The camera head of a small drone turret tilts between two side arms. One is part of the turret's yoke; yours is the other, and it must come off so that the head can go in. Origin where pan and tilt axes cross; y along the tilt axis, z up; mm. Your side is −y.

The yoke's joint face is y −21, reaching up to z 41, where the pan motor sits. It has M2 threads at x ±9 and 3.5 sockets, 3 deep, at x ±17, all at z 35.

The head turns on a hollow pivot pin, 8 across, which is glued into your cheek and ends 2.5 beyond y −21. Six thin camera wires come from a 6 wide channel in the yoke's roof, above z 31, and enter the pin. They need strain relief, and someone must reach the pin's end to feed them through to the camera.

The turret passes a 68 mm round opening. The head weighs about 0.1 kg, at 5 g. 80 a year, outdoors.

The load is small: 0.1 kg at 5 g is 5 N, and this side carries about half. The wires set the shape. I want them inside, so the cheek is 11 mm thick at its middle and holds a duct 6 mm wide and 7 mm deep, from the roof down to the tilt axis. That leaves 2.5 mm on the inside, which is just the pin's seat, and about 1.4 mm outside.

A duct this narrow and 44 mm deep is easy to sinter in PA12 and hard to mill. The outside follows a 32 mm radius round the pan axis, so the turret turns with an even 2 mm gap in its opening.

On the tilt axis a 7 mm hole goes right through, with an 8.3 mm recess outside for a cap. The wires are fed into the pin there. A small bar reaches out from the outer wall over the top of the duct and takes the cable tie.

Two 3 mm pegs enter the yoke's sockets and locate the cheek, and two M2 screws with sunk heads hold it.

The model, in CadQuery:

```python
"""Turret cheek."""

import cadquery as cq

BOND = 0.15
SLIP = 2 * BOND
YOKE_R = 32
YOKE_TOP = 41
YOKE_ROOF = 29.5
CHEEK_Y = 21
HEAD_R = 28
CAP_D, CAP_Y = 8, (30.5, 31.7)  # each cheek opens on the tilt axis, so that the wires can be reached
CHEEK_SCREWS = [(-9, 35), (9, 35)]
CHEEK_PEGS = [(-17, 35), (17, 35)]
PIN_D = 8
PIN_SPIGOT = 2.5
DUCT = 6
TIE_BAR = 2.4
METRIC = {2: (3.8, 2, 1.5, 2.4, 3), 2.5: (4.5, 2.5, 2, 2.9, 4), 3: (5.5, 3, 2.5, 3.4, 4), 4: (7, 4, 3, 4.5, 6)}
GRIP = 3
PIN_JOURNAL = PIN_D - 0.02


def block(xs, ys, zs):
    """A box between the given limits."""
    size = [v[1] - v[0] for v in (xs, ys, zs)]
    return cq.Workplane("XY").box(*size, centered=False).translate((xs[0], ys[0], zs[0]))


def outward(y):
    """A workplane across the tilt axis at -y, facing away from the head."""
    return cq.Workplane("XZ", origin=(0, -y, 0))


side = (
    cq.Sketch()
    .polygon([
        (0, -HEAD_R - 1),
        (YOKE_R - 4, -HEAD_R - 1),
        (YOKE_R, -4),
        (YOKE_R, YOKE_TOP),
        (0, YOKE_TOP),
        (0, -HEAD_R - 1),
    ])
    .vertices(cq.selectors.NearestToPointSelector((YOKE_R - 4, -HEAD_R - 1, 0)))
    .fillet(5)
    .reset()
    .vertices(cq.selectors.NearestToPointSelector((YOKE_R, -4, 0)))
    .fillet(60)
    .reset()
)

cheek = (
    cq.Workplane("XZ")
    .placeSketch(side)
    .revolve(360, (0, 0, 0), (0, 1, 0))
    .intersect(outward(CHEEK_Y).rect(200, 200).extrude(50))
)

# the duct that leads from the roof's channel down to the tilt axis
inner, outer = CHEEK_Y + PIN_SPIGOT, CHEEK_Y + PIN_SPIGOT + DUCT + 1
cheek = (
    cheek
    .cut(block((-DUCT / 2, DUCT / 2), (-outer, 0), (YOKE_ROOF + 1.5, YOKE_TOP)))
    .cut(block((-DUCT / 2, DUCT / 2), (-outer, -inner), (-DUCT / 2, YOKE_TOP)))
)

# openings on the tilt axis
cheek = (
    cheek
    .cut(outward(CAP_Y[0]).circle((CAP_D + SLIP) / 2).extrude(YOKE_R - CAP_Y[0]))
    .cut(outward(0).circle((CAP_D - 1) / 2).extrude(YOKE_R))
    .cut(outward(CHEEK_Y).circle((PIN_JOURNAL + SLIP) / 2).extrude(PIN_SPIGOT))
)

# the camera's lead is tied to this bar
cheek = cheek.union(
    block((-TIE_BAR / 2, TIE_BAR / 2), (1 - YOKE_R, 3 - CHEEK_Y), (YOKE_TOP - TIE_BAR, YOKE_TOP))
)

# clearance holes and counterbores for M2 screws
cheek = (
    cheek
    .cut(outward(CHEEK_Y).pushPoints(CHEEK_SCREWS).circle(METRIC[2][3] / 2).extrude(GRIP))
    .cut(outward(CHEEK_Y + GRIP).pushPoints(CHEEK_SCREWS).circle(4.4 / 2).extrude(12))
)

# locating pegs
cheek = cheek.union(outward(CHEEK_Y).pushPoints(CHEEK_PEGS).circle(3 / 2).extrude(-2.5))

result = cheek
```
